Design the endless belt for a small track unit that carries 710 N over mud, stones and wet grass.

- It runs round two end wheels of 73 mm radius, 288 mm apart. Rollers arch the top run 50 mm above the wheels.
- Wheels and rollers are 44 mm wide, with a 20 mm groove in the middle that is 12 mm deep at its shallowest.
- The drive wheel has eight notches in that groove, 12 mm wide at the bottom, 22 mm at the mouth and 15 mm deep. It pulls with up to 330 N.
- A bought woven aramid ply, 50 x 1.2 mm and 1,076 mm round, is to be embedded and takes the pull.
- Screw heads on the frame stand 69.7 mm inboard of the belt's middle plane.

100 a year.

The ply fixes the length: 1,076 mm is 18 pitches of 59.8 mm, and eight of them go once round the drive wheel. Natural rubber is pressed round the ply, with one centre lug per pitch. A lug is 17 mm wide and 10 mm high, so it clears the groove's sides by 1.5 mm and its floor by 2 mm. If one lug took all 330 N, its 16 x 17 mm root would shear at 1.2 MPa.

The belt is 130 mm wide and stands 4.7 mm off the screw heads, or 3.2 mm when its lugs bear on the groove's side. Over the full width and 288 mm of ground, 710 N would make 19 kPa, but the edges are too soft to take their share: in rubber with a modulus of 5 MPa, that pressure would bend them up by about 12 mm. On firm ground the middle 54 mm carries nearly all the load, at 46 kPa, and the edges help only once the belt sinks in. Only the middle 54 mm, where the wheels run, is 6 mm thick. The edges are 3 mm, stiffened by a ridge at each pitch. This thick band is 4 mm wider than the ply, which puts 2 mm of rubber over each edge. Were it no wider than the ply, 0.6 mm of the ply's 1.2 mm thickness would lie bare along both sides between the ridges, open to water and grit.

Outside are 36 grousers, 11 mm high, with a thicker pad at each end and studs between them. The mould parts on the middle plane and draws sideways. The pads would lock it, so four combs form the pockets between them.

The part in build123d (millimetres):

```python
"""Track belt."""

from math import atan, atan2, cos, degrees, radians, sin
from build123d import *

BELT_W = 130
BELT_T = 6
BELT_PITCHES = 18
BELT_ARCH = 50
GROUSER_H, GROUSER_ROOT, GROUSER_TIP, PAD_L, PAD_W, STUD = 11, 8, 4, 11, 11, 8
RIDGE_H, RIDGE_W, RIDGE_FROM = 3, 9, 27
LUG_H, LUG_ROOT, LUG_TIP, LUG_W = 10, 16, 10, 17
CORD_W, CORD_T = 50, 1.2  # the aramid ply in the belt's middle layer, which carries the pull and keeps the pitch
END_R, END_WHEEL_X = 73, 144
ARCH_DROP = (END_WHEEL_X**2 - BELT_ARCH**2) / (2 * BELT_ARCH)
ARCH_R = END_R + BELT_ARCH + ARCH_DROP


def polar(r, angle, centre=(0, 0)):
    return (centre[0] + r * cos(radians(angle)), centre[1] + r * sin(radians(angle)))


ARCH_ANGLE = degrees(atan(END_WHEEL_X / ARCH_DROP))
BELT_ARCS = [  # centre, inside radius, first and last angle, from the drive wheel's far point over the top; the ground run lies between the last two
    ((-END_WHEEL_X, 0), END_R, 180, 90 + ARCH_ANGLE),
    ((0, -ARCH_DROP), ARCH_R, 90 + ARCH_ANGLE, 90 - ARCH_ANGLE),
    ((END_WHEEL_X, 0), END_R, 90 - ARCH_ANGLE, -90),
    ((-END_WHEEL_X, 0), END_R, -90, -180),
]


def belt_line(out):
    """The belt's loop, so far outside its running face."""
    arcs = [Edge.make_three_point_arc(*(polar(r + out, angle, centre) for angle in (a, (a + b) / 2, b))) for centre, r, a, b in BELT_ARCS]
    return Wire(arcs[:3] + [Edge.make_line(arcs[2] @ 1, arcs[3] @ 0), arcs[3]])


def belt_stations(count, shift=0):
    """Places at even steps round the belt's middle layer: X along the belt, Y out of the loop."""
    line, out = belt_line(BELT_T / 2), []
    for k in range(count):
        point, way = line @ ((k + shift) / count), line % ((k + shift) / count)
        out.append(Location(point, degrees(atan2(way.Y, way.X))))
    return out


def trapezium(root, tip, start, height):
    return [(-root / 2, 0), (root / 2, 0), (root / 2, start), (tip / 2, start + height), (-tip / 2, start + height), (-root / 2, start)]


def belt_rubber():
    face, grousers, pitches = BELT_T / 2, belt_stations(2 * BELT_PITCHES, 0.5), belt_stations(BELT_PITCHES)
    with BuildPart() as part:
        with BuildSketch():
            add(Face(belt_line(BELT_T), [belt_line(RIDGE_H)]))
            with Locations([place * Pos(0, face - 1) for place in grousers]):
                Polygon(*trapezium(GROUSER_ROOT, GROUSER_TIP, 1, GROUSER_H), align=None)
            with Locations([place * Pos(0, RIDGE_H - face + 1) * Rot(0, 0, 180) for place in pitches]):  # ridges that stiffen the edges
                Polygon(*trapezium(RIDGE_W, RIDGE_W / 2, 1, RIDGE_H - 0.3), align=None)
        extrude(amount=BELT_W / 2, both=True)
        extrude(Face(belt_line(RIDGE_H + 1), [belt_line(0)]), amount=RIDGE_FROM, both=True)  # the wheels run on this band, which covers the ply's edges
        with BuildSketch(Plane.XY.offset(BELT_W / 2 - PAD_W), Plane.XY.offset(-BELT_W / 2)):  # a pad at each end of a grouser
            with Locations([place * Pos(PAD_L / 2 - GROUSER_TIP / 2 + 0.5, face - 1) for place in grousers]):
                Polygon(*trapezium(PAD_L + 1, PAD_L, 1, GROUSER_H - 0.5), align=None)
        extrude(amount=PAD_W)
        with BuildSketch():  # a stud between each two grousers
            with Locations(belt_stations(2 * BELT_PITCHES)):
                Polygon(*trapezium(STUD, STUD - 2, face, GROUSER_H - 2), align=None)
        extrude(amount=STUD / 2, both=True)
        with BuildSketch():  # drive and guide lugs
            with Locations([place * Rot(0, 0, 180) for place in pitches]):
                Polygon(*trapezium(LUG_ROOT, LUG_TIP, face, LUG_H), align=None)
        extrude(amount=LUG_W / 2, both=True)
    return part.part


def make_belt_cord():
    ply = Face(belt_line((BELT_T + CORD_T) / 2), [belt_line((BELT_T - CORD_T) / 2)])
    with BuildPart() as part:
        extrude(ply, amount=CORD_W / 2, both=True)
    return part.part


rubber, cord = belt_rubber(), make_belt_cord()
with BuildPart() as part:
    add(rubber)
    add(cord, mode=Mode.SUBTRACT)

result = part.part
```
